- Joins the operator's desk and screen of a laser cutter to the top of a hollow post.
- Datum: the post's axis and the desk sheet's underside; x to the right, y away from the operator.
- Post, below: flange 110 x 70 x 10, with four 11 mm holes at x = ±38, y = ±18. The desk must come off the post from below with M10 x 20 screws.
- Cables rise through the post's middle; they pass a push-in bush for a 32 mm hole.
- Desk, above: 3 mm sheet, 420 x 230, centred on x = 85, y = -60; permanently joined. It has an opening for the cables, 40 x 44 about x = 0, y = 2, and a slot for the screen bracket with 1 mm to spare all round.
- Screen bracket: an upright plate 150 x 8, standing at x = -33 to 117, y = 18 to 26, flush with the desk's underside; permanently joined.
- Worst load: an operator leaning with 300 N on the desk's edge at x = 295.
- 200 a year.

With screws coming from below and a desk fixed on top, nuts would be out of reach, so the plate itself has to hold the threads. An M10 x 20 passes the 10 mm flange and leaves 10 for thread. Plate of 12 mm S235 takes that fully. It is laser-cut, tapped, welded to desk and bracket, and powder-coated with them.

The outline is 210 x 130, set 42 to the right of the post and 20 toward the operator. That puts it under the whole foot of the screen bracket, with 19 mm behind it to back a weld in the desk's slot, and under the middle of the desk. Corners are rounded to 8.

The tapped hole at x = 38, y = 18 opens half under the bracket's foot, and the one at x = -38 touches the foot's left end. A weld all round would run into their threads, so the bracket is welded along its back, and in front only to the right of x = 50.

Leaning with 300 N acts 240 mm beyond the flange's edge: 72 N·m. The flange holds only 70 of the plate's 130 there, and 70 x 12² / 6 = 1680 mm³ gives 43 N/mm², where S235 yields at 235. The middle hole is 32 for the bush, so cables don't rub on a cut edge.

CAD program (CadQuery, mm):

```python
"""Desk plate, under the desk; the screen bracket stands on it. z = 0 is its lower face, on the post's flange; the desk's underside is at z = 12"""

import cadquery as cq

SEAT_T = 12
ARM_HOLE = 32
ARM_BOLTS = [(a, b) for a in (-38, 38) for b in (-18, 18)]
SCREEN_AT = (42, -22, 68)

result = (
    cq.Workplane("XY")
    .center(SCREEN_AT[0], -20)
    .rect(210, 130)
    .extrude(SEAT_T)
    .edges("|Z")
    .fillet(8)
    .faces(">Z")
    .workplane(origin=(0, 0, 0))
    .pushPoints(ARM_BOLTS)
    .hole(10)
    .faces(">Z")
    .workplane(origin=(0, 0, 0))
    .hole(ARM_HOLE)
)
```
